- Uppermost of four stacked pistons. It takes pilot air from the cap, passes it down, and carries the closing spring of a valve actuator.
- Heights are from the disc's underside, valve shut.
- Below: a hub 6.9 mm across with a 2 mm duct touches at 0 and pushes up with as much as 1,690 N. Air must go down it and also out under this disc, where the floor lies at -0.5.
- Around: 33 mm bore up to 3.7, for a 30 x 1.5 O-ring.
- Above: a 1 mm steel plate with a 10.2 mm hole lies on the disc and must be centred. The spring loads it with up to 1,420 N.
- Cap: 7.0 bore from 25.3 to a shoulder at 30.1, with a 5 mm air hole beyond; 4.5 x 1.5 O-ring. The shoulder must end the stroke at 0.8 and then takes up to 970 N.
- A sensor stands 7.2 mm off the axis, 4 mm across, from 6.0 upward.
- 2,000 a year.

A long hub takes the air from the cap, so the piston is turned from 6061-T6 bar as one piece and anodised.

The hub is 6.9 mm across and ends at 29.3, which leaves the 0.8 mm stroke to the cap's shoulder. It lands on a ring of about 11.5 mm², where 970 N makes 84 MPa. It also keeps well clear of the sensor.

A 2 mm duct all the way would be nearly 15 diameters deep. It is therefore opened to 2.8 mm for 16 mm from below, and only the upper 13 mm stay at 2 mm. That keeps metal under the upper O-ring groove.

Across the underside runs a slot 9 x 2 mm, 1 mm deep. It reaches past the hub below, so air gets out under the disc. A collar 10 mm across and 1 mm high centres the plate.

CAD program (CadQuery, mm):

```python
"""Top piston."""

from math import radians, tan
import cadquery as cq

BREAK = 0.3  # broken edges
STROKE = 0.8  # up to the cap's shoulder
CYLINDER_Z = 35.5
TOP_Z = 100
FLOOR_T = 3
AIR_DEPTH = 6
STAGES, BORE, HUB_D, DUCT_D = 4, 33, 7, 2
TOP_DUCT_D, TOP_DUCT_L = 2.8, 16  # the long hub's duct is stepped
PISTON_T, PISTON_PLAY, HUB_PLAY = 3.5, 0.15, 0.1
UNDER, OVER = 0.5, 1.1  # room below and above a piston, valve shut
SLOT_L, SLOT_W, SLOT_H = 9, 2, 1  # lets air out of the hub below
CUP_FLOOR = 3.2
PISTON_GROOVE, HUB_GROOVE = (30.4, 1.9), (4.5, 1.9)  # root x width: 13 and 17 % squeeze
HUB_LAND = 1.9  # middle of a hub's ring below its end
PLATE_T = 1
COLLAR_D = 10
STAGE = UNDER + PISTON_T + OVER + CUP_FLOOR
PISTON_Z = [CYLINDER_Z + FLOOR_T + UNDER + i * STAGE for i in range(STAGES)]
TOP_HUB = TOP_Z - AIR_DEPTH - STROKE - PISTON_Z[-1]


def point(d, angle=140):
    """Height of a drill's point."""
    return d / 2 / tan(radians(angle / 2))


def drilled(d, depth, angle=140):
    """A drilled hole that enters at the origin and runs toward +Z."""
    return (
        cq.Workplane("XZ")
        .polyline([(0, 0), (d / 2, 0), (d / 2, depth), (0, depth + point(d, angle))])
        .close()
        .revolve(360, (0, 0), (0, 1))
    )


def ring_groove(groove, z):
    """An O-ring groove round that height."""
    root, width = groove
    return cq.Workplane("XY", origin=(0, 0, z - width / 2)).circle(BORE / 2).circle(root / 2).extrude(width)


disc = (
    cq.Workplane("XY")
    .circle((BORE - PISTON_PLAY) / 2)
    .extrude(PISTON_T)
    .edges("%CIRCLE")
    .chamfer(BREAK)
    .cut(ring_groove(PISTON_GROOVE, PISTON_T / 2))
)
hub = (
    cq.Workplane("XY")
    .circle((HUB_D - HUB_PLAY) / 2)
    .extrude(TOP_HUB)
    .faces(">Z")
    .edges()
    .chamfer(BREAK)
    .cut(ring_groove(HUB_GROOVE, TOP_HUB - HUB_LAND))
)
collar = cq.Workplane("XY", origin=(0, 0, PISTON_T)).circle(COLLAR_D / 2).extrude(PLATE_T)
duct = cq.Workplane("XY").circle(DUCT_D / 2).extrude(TOP_HUB)
slot = cq.Workplane("XY").slot2D(SLOT_L, SLOT_W).extrude(SLOT_H)

result = (
    disc.union(hub)
    .union(collar)
    .cut(duct)
    .cut(slot)
    .cut(drilled(TOP_DUCT_D, TOP_DUCT_L))
)
```
